Design the back wall of a grinder's welded column, 40 a year. It joins side walls whose inner faces stand at x ±420 mm, a base at z 35 and a roof at z 2575, measured from the centreline and the floor. Two complete grinding heads enter from behind, both within x ±383: one between z 88 and 882, the other between z 1178 and 2495. Two decks 769 wide pass through the wall at z 818 to 830 and 1538 to 1550, and dusty air leaves at z 835 to 1065 within x ±320.

Covers close the back with M8 screws: x ±403 at z 90, 670, 730, 760, 1103, 1148 and 2547; x −403 at 1615 and 2080; x 403 at 1380 and 1960; x ±200 at 62; x 200 at 2547. Two brackets take M8 at x ±402, z 2450 and 2480. Grinding stretches the column with 2.5 kN.

The heads need almost the full width, so this wall becomes a frame. I cut it by laser from 20 mm S235, which welds to the column and is thick enough to tap for M8 right through.

Two openings 770 mm wide leave 2 mm beside each head. They run from z 80 to 1085 and from 1165 to 2535, so the decks and the air pass too. Between them stays an 80 mm crossbar. It ties the sides together, and at its ends sit screws of two covers, at z 1103 and 1148. The corners have 20 mm radii to avoid sharp notches.

The upright rails are 35 mm wide. If they alone carried the 2.5 kN, each would have (35 − 8) x 20 = 540 mm² at a screw hole, or 2.3 N/mm². Stiffness comes from the welded box, not from this frame. The 25 threads are drilled and tapped after welding and stress relief, so that the covers' holes meet them.

The model, in CadQuery:

```python
"""Rear plate."""

import cadquery as cq

BASE_Z = 35
COL_X, COL_Y, COL_Z, WALL, TOP_T = 440, 740, 2600, 20, 25
IN_X, IN_Y, TOP_Z = COL_X - WALL, COL_Y - WALL, COL_Z - TOP_T
REAR_X = 385
REAR_OPENINGS = ((80, 1085), (1165, 2535))
CHAIN_X = 372
STAY_Z = 2420
SCREW_D = 8


def both(half, middle=0):
    return middle - half, middle + half


def middle(span):
    return (span[0] + span[1]) / 2


def grid(xs, zs):
    return [(x, z) for x in xs for z in zs]


def prism(u, v):
    """A block over the spans u in x and v in z, through the thickness of the plate."""
    return (
        cq.Workplane("XZ", origin=(0, IN_Y, 0))
        .pushPoints([(middle(u), middle(v))])
        .rect(u[1] - u[0], v[1] - v[0])
        .extrude(-WALL)
    )


REAR_SCREW_X = REAR_X + 18
REAR_SCREWS = [point for xs, zs in (
    (both(REAR_SCREW_X), (90, 670, 730, 760, 1103, 1148, 2547)),
    (both(200), [62]),
    ([200], [2547]),
    ([-REAR_SCREW_X], (1615, 2080)),
    ([REAR_SCREW_X], (1380, 1960)),
) for point in grid(xs, zs)]
STAY_SCREWS = grid(both(CHAIN_X + 30), (STAY_Z + 30, STAY_Z + 60))

part = prism(both(IN_X), (BASE_Z, TOP_Z))
for span in REAR_OPENINGS:
    part = part.cut(prism(both(REAR_X), span).edges("|Y").fillet(20))

result = part.pushPoints(REAR_SCREWS + STAY_SCREWS).hole(SCREW_D)
```
